Hinge end for a drone's right rear arm, made apart from the arm because its axis leans 24° forward. Datum: the hinge's middle, on its axis.

Steel flanges bound it 6.95 below and 6.77 above, along the axis. From below it takes a 6.9 mm barrel, a sliding cam 6.8 across with keys 8.4 x 1.6, and a 6.2 mm spring that pushes up with 24 N, its top 5.45 above the middle. A 3 mm post passes through. The keys point 46° aft of outboard; the cam's top rises to 0.55 below the middle.

The arm leaves 38.5° aft of outboard. The arm ends flat, 5.6 from the axis. Its channel is 6.8 mm wide inside up to the middle, narrows above that to 4.8 at its roof, and reaches from 5.1 below to 5.6 above, measured upright. Two 1.4 mm screws come through its front wall, 9.6 out and 2.35 below, and 8 out and 3.25 above. Wires up to 1.8 thick need the channel's rear half.

A rotor lifts 2.4 N, 72 mm out. 30,000 a year.

A leaning bore and a level channel would not draw from one simple mould, so a separate knuckle makes sense. It is moulded in PA6-GF30, like a short sleeve with a tongue.

The sleeve is 13.5 mm long and 10.6 across, with a belt of 11.1 round its middle. The bore is close to 7 mm and narrows for draft up to the spring's floor. Two keyways run in from the lower end and stop above the cam's travel.

The tongue goes 13 mm out into the arm's channel, filling its front half and leaving the rear for the wires. It tapers toward its end. The rotor gives 2.4 x 72 = 173 N mm, about 3 MPa in the tongue, which is little for PA6-GF30. But the channel's floor is a separate cover that doesn't touch the tongue, so only the bond and the two screws hold the arm on. The screws stand 5.8 mm apart; if the bond failed, each would take 173 / 5.8 = 30 N. On the arm's wall, about 1 mm thick under the heads, that is 30 / (1.4 x 1) = 21 MPa, which the material also bears. The 1.1 mm screw pilots are drilled after moulding, since they cross both the bore's direction and the tongue's.

The model, in CadQuery:

```python
"""Right rear knuckle. It stands on z = 0, 6.75 below the hinge's middle, with the leaning axis as z; its tongue goes out toward -x.
The left one is drawn first, from places on the aircraft (x to the left, y aft, z up from the ground), and then mirrored."""

import math
import cadquery as cq

WALL = 1.2
DRAFT = 0.7
SMALL_PILOT = 1.1
REAR_HINGE, REAR_MOTOR, REAR_FOLD = (22, 63), (90.5, 85), 92
REAR_LEAN = 24  # the rear hinges lean forward, so that those arms fold in under the front ones
REAR_ARM_Z, REAR_ARM_W, REAR_TIP_ANGLE = (28.5, 30.2, 35.4, 42.2), 9.2, 12
REAR_STRAIGHT = 57
REAR_SIDE_SCREWS = [(9.6, 33), (8, 38.6)]  # along the arm, and height
KNUCKLE_D, KNUCKLE_H, KNUCKLE_BORE, KNUCKLE_FLOOR = 10.6, 13.5, 7, 12.2
HINGE_POST_BORES = (3.12, 3.4)
CAM_VALLEY, CAM_LIFT = 1.6, 1.3
CAM_RAMP = 22
CAM_PRELOAD = 7
SLIDER_LIFT = CAM_LIFT * CAM_PRELOAD / CAM_RAMP  # the sliding cam stands so far up its ramp at the stop
SLIDER_Z, SLIDER_T, SLIDER_KEY = CAM_VALLEY + CAM_LIFT + SLIDER_LIFT, 2, (1.6, 8.4)


def rise(length, angle=DRAFT):
    return abs(length) * math.tan(math.radians(angle))


def turned(profile):
    """Corners (r, z) turned about z."""
    return cq.Workplane("XZ").polyline(profile).close().revolve(360, (0, 0, 0), (0, 1, 0))


tip_angle, lean = math.radians(REAR_TIP_ANGLE), math.radians(REAR_LEAN)
REAR_BEND = (REAR_MOTOR[0] - REAR_STRAIGHT * math.cos(tip_angle), REAR_MOTOR[1] - REAR_STRAIGHT * math.sin(tip_angle))
REAR_ROOT = cq.Plane(
    origin=(*REAR_HINGE, 0),
    xDir=(REAR_BEND[0] - REAR_HINGE[0], REAR_BEND[1] - REAR_HINGE[1], 0),
    normal=(0, 0, 1),
)
REAR_MIDDLE = cq.Vector(*REAR_HINGE, (REAR_ARM_Z[0] + REAR_ARM_Z[3]) / 2)
REAR_AXIS = cq.Vector(0, -math.sin(lean), math.cos(lean))
REAR_KNUCKLE = cq.Plane(
    origin=REAR_MIDDLE - REAR_AXIS * (KNUCKLE_H / 2),
    xDir=REAR_ROOT.xDir - REAR_AXIS * REAR_ROOT.xDir.dot(REAR_AXIS),
    normal=REAR_AXIS,
)
TO_KNUCKLE = cq.Location(REAR_KNUCKLE).inverse

TONGUE = [(1, 1.3, 29), (13, 0, 32.3)]  # the rear knuckle's tongue at root and tip: along the arm, its rear face, its underside


def knuckle_tongue():
    """The tongue, fitting the channel in the rear arm, in its place on the aircraft."""
    _, seam, crease, top = REAR_ARM_Z
    half, wall = REAR_ARM_W / 2, WALL + 0.05
    across = cq.Plane(origin=REAR_ROOT.origin, xDir=REAR_ROOT.yDir, normal=REAR_ROOT.xDir)
    (u0, v0, z0), (u1, v1, z1) = TONGUE
    taper = (
        cq.Workplane(across)
        .workplane(offset=u0)
        .moveTo((v0 - 6) / 2, (z0 + top) / 2)
        .rect(v0 + 6, top - z0)
        .workplane(offset=u1 - u0)
        .moveTo((v1 - 6) / 2, (z1 + top) / 2)
        .rect(v1 + 6, top - z1)
        .loft(ruled=True)
    )
    flank = [(half - wall + 0.04, seam - 3), (half - wall - 0.07, crease), (half - wall - 1, top - wall)]
    channel = (
        cq.Workplane(across)
        .polyline(flank + [(-v, z) for v, z in reversed(flank)])
        .close()
        .extrude(u1 + 1)
    )
    return taper.intersect(channel)


def knuckle_keyway(key_angle):
    """The keyways for the sliding cam, opening downward."""
    wide, long = SLIDER_KEY[0] + 0.28, SLIDER_KEY[1] + 0.28
    height = SLIDER_Z + SLIDER_T + CAM_LIFT + 0.2 + 1
    narrowing = 2 * rise(height)
    root = cq.Sketch().rect(long, wide).vertices().fillet(0.3)
    tip = cq.Sketch().rect(long - narrowing, wide - narrowing).vertices().fillet(0.3)
    return (
        cq.Workplane("XY", origin=(0, 0, -1))
        .placeSketch(root, tip.moved(cq.Location(cq.Vector(0, 0, height))))
        .loft()
        .rotate((0, 0, 0), (0, 0, 1), key_angle)
    )


radius, middle = KNUCKLE_D / 2, KNUCKLE_H / 2
key = math.degrees(math.atan2(REAR_KNUCKLE.yDir.x, REAR_KNUCKLE.xDir.x)) + REAR_FOLD / 2

barrel = turned([
    (0, 0),
    (radius, 0),
    (radius, middle - 2.3),
    (radius + 0.25, middle - 1.9),
    (radius + 0.25, middle + 1.9),
    (radius, middle + 2.3),
    (radius, KNUCKLE_H),
    (0, KNUCKLE_H),
]).faces("<Z or >Z").edges().fillet(0.3)

# Bore and the hole for the cam's post, opening downward
bore = turned([
    (0, -1),
    (KNUCKLE_BORE / 2 + 0.3, -1),
    (KNUCKLE_BORE / 2 + 0.3, 0),
    (KNUCKLE_BORE / 2 + 0.03, 0.3),
    (KNUCKLE_BORE / 2 - 0.09, KNUCKLE_FLOOR),
    (HINGE_POST_BORES[0] / 2, KNUCKLE_FLOOR),
    (HINGE_POST_BORES[0] / 2, 15),
    (0, 15),
])

knuckle = (
    barrel
    .union(cq.Workplane(obj=knuckle_tongue().val().moved(TO_KNUCKLE)))
    .cut(bore)
    .cut(knuckle_keyway(key))
)

# Pilot holes for the screws in the rear arm's front wall
for u, z in REAR_SIDE_SCREWS:
    head = REAR_ROOT.toWorldCoords((u, -REAR_ARM_W / 2 + 0.2 + max(z - REAR_ARM_Z[2], 0) * 0.2, z))
    pilot = (
        cq.Workplane(cq.Plane(origin=head, xDir=REAR_ROOT.xDir, normal=REAR_ROOT.yDir * -1))
        .circle(SMALL_PILOT / 2)
        .extrude(-7)
    )
    knuckle = knuckle.cut(cq.Workplane(obj=pilot.val().moved(TO_KNUCKLE)))

result = knuckle.mirror("YZ")
```
